- Damps the noise of a small toothed belt inside a robot's wrist cover.
- Datum: centre of the driven pulley, x toward the tool, on the cover's flat inner face.
- The pulley is 40 mm across, turns at up to 4150 rpm, and its end lies 3.5 mm below that face. The motor's pulley is centred at x = -97.5.
- Screw posts about 7 mm across, with a 1.25 mm fillet at the root, stand on the face at x = -58, -42 and 28, y = 0.
- The damper must never touch the pulley or belt, nor come loose.
- Dry, 5 to 40 °C, some belt dust.
- 300 a year.

A patch of foam glued to the cover damps the panel without any fixings near the belt. The height decides the thickness: of the 3.5 mm over the pulley, 2 mm of foam leaves 1.5 mm of air.

The patch measures 20 x 29.4 mm and is centred at x = -27. It then runs from -37 to -17, which keeps it 1.5 mm off the post at -42 and 0.3 mm off the fillet at its root, and it lies mostly between the two pulleys, inside the belt's loop. Any error in placing it should be toward the tool, as foam on the fillet would not stick flat. Its whole back is the glued face.

It is cut by laser from foam sheet, which needs no die. The corners have a 3 mm radius, so there is no sharp tip from which the patch would start to peel.

CAD program (build123d, mm):

```python
"""Fork cover foam. The origin is the patch's centre, at x = -27 from the brief's datum; z = 0 is the glued face, and z points away from the cover."""

from collections import namedtuple
from build123d import *

Z = Vector(0, 0, 1)
Cheek = namedtuple("Cheek", "big small span inner face cover screws")  # outline: two radii and their distance; levels along the pulley's axis
FORK_CHEEK = Cheek(51, 42, 100, 40, 54, 80, 9)


def oblong(w, h, r, at=(0, 0)):
    with BuildSketch() as sketch:
        with Locations(at):
            RectangleRounded(w, h, r)
    return sketch.sketch


Flat = namedtuple("Flat", "outline t holes taps", defaults=((),))  # holes and taps: diameter, points


def flat_sketch(flat):
    with BuildSketch() as sketch:
        add(flat.outline)
        for d, points in flat.holes:
            with Locations(*points):
                Circle(d / 2, mode=Mode.SUBTRACT)
    return sketch.sketch


def cover_foam(cheek):
    """Lies in a belt cover, between the pulleys, and damps the belt's noise."""
    return Flat(oblong(cheek.span / 5, cheek.small * 0.7, 3), 2, [])


flat = cover_foam(FORK_CHEEK)

with BuildPart() as plate:
    extrude(flat_sketch(flat), amount=flat.t, dir=Z)
    for d, points in flat.taps:
        with Locations(*points):
            Hole(d / 2)

result = plate.part
```
